Air and dirt leave a robot vacuum's brush hood through a mouth 60 wide and 18 high, and enter an equal mouth in a removable dust box 6 mm behind it. This piece keeps the joint tight at 2,500 Pa. Heights are from the floor: the mouths span z 28 to 46. The hood's flat rim is about 4 mm wide at each side and reaches up to z 51. The hood isn't fixed. It swings about a cross axis at z 33, 2 mm in front of its rear face: 7 degrees one way, which brings the top nearer to the box, and 1.5 the other. The box arrives square to the joint and is taken out every few days. A notch in the chassis leaves 74 mm of width, from z 20 up. Fine dust, some damp; 100,000 a year.

The swing sets the thickness. At 7 degrees the lower edge of a frame that ends at z 23 lies 10 mm below the axis and backs off by 1.2 mm, so the gap there opens to 7.2. The top edge, 18 mm above the axis, closes to 3.8. A 6 or 7 mm seal would leak at the bottom. I take 8 mm: it still touches at 7.2, is squeezed by a quarter at rest, and by about half at the top.

That range calls for soft foam, as a solid rubber lip of this size would push the hood about. A flat frame is simply cut from sheet on a steel-rule die.

It is 70 x 28 mm outside with a 58 x 16 opening, so each side is 6 mm wide and covers the hood's rim with 1 mm to spare. The corners are rounded, 3 mm outside and 1 inside. It stays on the hood, and the box only presses on it.

The model, in build123d:

```python
"""Duct seal. Drawn free; the box squeezes it to 6.

It lies flat here: x runs across the robot, y is the height from the floor, and z runs from the hood's rim toward the box.
"""

from build123d import *

DRAFT = 1.0
MOUTH_Y = 30
MOUTH_Z = (28, 46)
SEAL_W = 5
SEAL_T = 8


def outline(points):
    """A polygon; a third number rounds that corner."""
    with BuildSketch() as sketch:
        with BuildLine():
            Polyline([p[:2] for p in points], close=True)
        make_face()
        for x, y, r in (p for p in points if len(p) == 3 and p[2]):
            fillet(sketch.vertices().sort_by_distance((x, y, 0))[0], r)
    return sketch.sketch


def rect(x0, x1, y0, y1, r=0):
    (x0, x1), (y0, y1) = sorted((x0, x1)), sorted((y0, y1))
    return outline([(x0, y0, r), (x1, y0, r), (x1, y1, r), (x0, y1, r)])


def feature(solids, mode):
    if mode == Mode.PRIVATE:
        return Part(solids)
    add(solids, mode=mode)


def prism(shape, z0, z1, taper=DRAFT, mode=Mode.ADD, plane=Plane.XY, edge=0):
    """Extrudes a sketch from z0 to z1. It narrows toward z1 by the taper, and edge rounds that end."""
    way, solids = plane.z_dir * (1 if z1 > z0 else -1), []
    for face in shape.faces():
        with BuildPart() as body:
            extrude(plane.offset(z0) * face, abs(z1 - z0), dir=way)
            if taper:
                draft([f for f in body.faces() if abs(f.normal_at().dot(way)) < 0.5], Plane(plane.offset(z0).origin, z_dir=way), taper)
            if edge:
                fillet(body.faces().sort_by(Axis((0, 0, 0), way))[-1].edges(), edge)
        solids += body.solids()
    return feature(solids, mode)


with BuildPart() as seal:
    prism(rect(-MOUTH_Y - SEAL_W, MOUTH_Y + SEAL_W, MOUTH_Z[0] - SEAL_W, MOUTH_Z[1] + SEAL_W, 3) - rect(1 - MOUTH_Y, MOUTH_Y - 1, MOUTH_Z[0] + 1,
        MOUTH_Z[1] - 1, 1), 0, SEAL_T, 0)

result = seal.part
```
